On the clamped side of a wheel's still axle, a spacer has to carry the nut's load past the shaft seal to the bearing. From the wheel's middle: the bearing's inner ring ends at z = 26, and a hardened washer begins at 38.5. The inner ring's face is 20.4 mm across.

The axle's journal is 14.99 mm and begins to taper down at z = 36.6. A rubber seal with two lips for a 20 mm shaft sits between z = 26.3 and 31.3 and turns round the spacer at up to 260 rpm. The lips are pushed over the spacer's outer end, or the spacer through them.

The nut clamps with 16 kN. The wheel is hosed, and no water may creep along the journal to the bearing. We need 20,000 a year.

Clamp load and seal wear both point to hard steel: C45, turned from tube, hardened, ground and blackened. It is 20 mm outside to suit the seal and 12.5 mm long.

The bore is 15.02 mm, so it slides on by hand. After its chamfers each end has about 98 mm² of face, and 16 kN gives 163 MPa there.

Water could still creep through the sliding fit. A groove in the middle of the bore, 16.5 mm across and 1.4 mm wide, takes an O-ring of 1 mm cord. The room over the journal is 0.75 mm, so the cord is squeezed by a quarter.

Each end has a ramp outside, 0.4 mm high over 1 mm, that opens the seal's lips without cutting them. Both ends are alike, so the spacer cannot go on the wrong way round.

The part in CadQuery (millimetres):

```python
"""Spacer. It takes the nut's load to the bearing's inner ring, and is the hard track of the shaft seal. Both ends are alike.

z = 0 is the spacer's own middle, which lies 32.25 from the wheel's middle.
"""

import cadquery as cq

BEARING_BORE = 15
SPACER_D, SPACER_LENGTH, SPACER_PLAY, SPACER_RAMP = 20, 12.5, 0.02, (0.4, 1)  # on the axle it ends 1.9 beyond the start of the journal's taper
SPACER_GROOVE_D = 16.5
SPACER_GROOVE_W = 1.4


def both_sides(corners):
    return corners + [(r, -z) for r, z in reversed(corners)]


SPACER_BORE_R = (BEARING_BORE + SPACER_PLAY) / 2
SPACER_END = [(SPACER_BORE_R, SPACER_LENGTH / 2 - 0.3), (SPACER_BORE_R + 0.3, SPACER_LENGTH / 2), (SPACER_D / 2 - SPACER_RAMP[0], SPACER_LENGTH / 2), (SPACER_D / 2, SPACER_LENGTH / 2 - SPACER_RAMP[1])]

groove = cq.Workplane("XY").circle(SPACER_GROOVE_D / 2).extrude(SPACER_GROOVE_W / 2, both=True)

spacer = (
    cq.Workplane("XZ")
    .polyline(both_sides(SPACER_END))
    .close()
    .revolve(360, (0, 0, 0), (0, 1, 0))
    .cut(groove)
)

result = spacer
```
